- Two M4 button-head screws, 30 mm apart, pass from behind through a UAV's spruce spar web, 8 mm thick, into a metal boom hanger on its front face.
- Tightened to 1.5 N m, each clamps with about 1.9 kN. The part must keep their heads, 7.6 mm across, from crushing the wood.
- Space behind the web: 5 mm to a carbon tube that runs along the spar at the height of the screws. The heads are 2.2 mm high.
- Space along the spar: 54 mm between two ribs, with the screws in the middle.
- It stays sealed inside the wing for life.
- 120 a year, two in each aircraft.

A bare head bears on about 30 square millimetres of wood, so 1.9 kN would press with 64 MPa and sink in. Spread over a common plate of 46 x 22 mm, both screws together come to about 4 MPa.

The thickness is a compromise. A thicker plate spreads better, but plate and head share 5 mm in front of the tube. At 2.28 mm of 6061 aluminium the stack is 4.5 mm and leaves 0.5 mm. Plywood of that thickness would dent under the heads.

Its length leaves 4 mm to each rib. The corners have a 6 mm radius, and the two holes are 4.5 mm, so the screws drop through freely. The laser cuts it complete from sheet; tumbling takes off the burrs.

The model, in FreeCAD:

```python
"""Hanger plate. Spreads the front hanger's screws over the back of the spar."""

import FreeCAD as App
import Part
from FreeCAD import Vector

THIN_SHEET = 2.28

HANGER_BOLTS = [-15, 15]
HANGER_HEAD = (46, 22)
radius = 6
thickness = THIN_SHEET

length, width = HANGER_HEAD
plate = Part.makeBox(length, width, thickness, Vector(-length / 2, -width / 2, -thickness / 2))
corners = [
    e for e in plate.Edges
    if abs(e.Vertexes[0].X - e.Vertexes[-1].X) < 1e-6
    and abs(e.Vertexes[0].Y - e.Vertexes[-1].Y) < 1e-6
]
plate = plate.makeFillet(radius, corners)

holes = [
    Part.makeCylinder(4.5 / 2, thickness + 2, Vector(y, 0, -thickness / 2 - 1))
    for y in HANGER_BOLTS
]

result = plate.cut(holes)
Part.show(result)
```
